The operator of a hanging tool starts it with a guarded button, which must sit beside his left or right hand, below and outside a horizontal steel plate. Design what holds it there.

From the plate's edge and top face, the middle of the switch box's back lies 93 mm outward and 100 mm down. The back slopes at 50° to the horizontal, with the button facing up and outward. The box is 58 x 75 mm, the long side down the slope, and has two M4 threads 44 mm apart across its middle. The plate offers two M6 threads, 36 mm apart and 22 mm in from the edge. Someone will lean on the box: allow 100 N square to its back. Indoors, six a year.

One bend in a strip does this: a flange on the plate, then a leg sloping down at 50°. I laser-cut it from 4 mm S355, bend it with a 4 mm inside radius, tumble it and paint it.

It is 60 mm wide, just wider than the box. Leaning with 100 N gives about 13.8 N m where the strip leaves the plate's edge, or 86 MPa, so it needs no rib.

The bend starts 2 mm outside the edge, which keeps the curve off the corner. The flange reaches 36 mm back and its two 6.6 mm holes lie 24 mm from the bend. The leg is 170 mm long. The box's holes are 132 mm down it, so the leg backs the whole box and ends level with it.

The model, in CadQuery:

```python
"""Start bracket."""

import math
import cadquery as cq

START_W = 60
START_T = 4
START_FLANGE = 36
START_SLOPE = 50
START_LEG = 170
START_SCREWS = (36, 24)
START_BOX_AT = 132
START_BOX_SCREWS = 44
CLEAR = {3: 3.4, 4: 4.5, 5: 5.5, 6: 6.6, 8: 9, 10: 11, 12: 13.5, 16: 17.5}
SIDES = (1, -1)


def pair(dx, x=0, y=0):
    return [(x + i * dx / 2, y) for i in SIDES]


def bend(y, z, angle=START_SLOPE):
    """The (y, z) of a point of the flat strip, turned about the bend's axis at z = -START_T."""
    a = math.radians(angle)
    r = z + START_T
    return (
        y * math.cos(a) - r * math.sin(a),
        y * math.sin(a) + r * math.cos(a) - START_T,
    )


START_BEND = cq.Plane(
    origin=(0, *bend(0, 0)),
    xDir=(1, 0, 0),
    normal=(0, -math.sin(math.radians(START_SLOPE)), math.cos(math.radians(START_SLOPE))),
)  # the underside of the bracket's sloping leg
START_BOX_HOLES = pair(START_BOX_SCREWS, y=-START_BOX_AT)


def make_start_bracket():
    """A flange on the plate and a leg that slopes toward the operator.

    z = 0 is the plate's top face; y = 0 is the start of the bend, 2 mm outside the plate's edge, and +y runs inward.
    """
    t = START_T
    body = (
        cq.Workplane("YZ")
        .moveTo(START_FLANGE, 0)
        .lineTo(START_FLANGE, t)
        .lineTo(0, t)
        .threePointArc(bend(0, t, START_SLOPE / 2), bend(0, t))
        .lineTo(*bend(-START_LEG, t))
        .lineTo(*bend(-START_LEG, 0))
        .lineTo(*bend(0, 0))
        .threePointArc(bend(0, 0, START_SLOPE / 2), (0, 0))
        .close()
        .extrude(START_W / 2, both=True)
    )
    flange_holes = (
        cq.Workplane("XY")
        .pushPoints(pair(START_SCREWS[0], y=START_SCREWS[1]))
        .circle(CLEAR[6] / 2)
        .extrude(t)
    )
    box_holes = (
        cq.Workplane(START_BEND)
        .pushPoints(START_BOX_HOLES)
        .circle(CLEAR[4] / 2)
        .extrude(t)
    )
    return body.cut(flange_holes).cut(box_holes)


result = make_start_bracket()
```
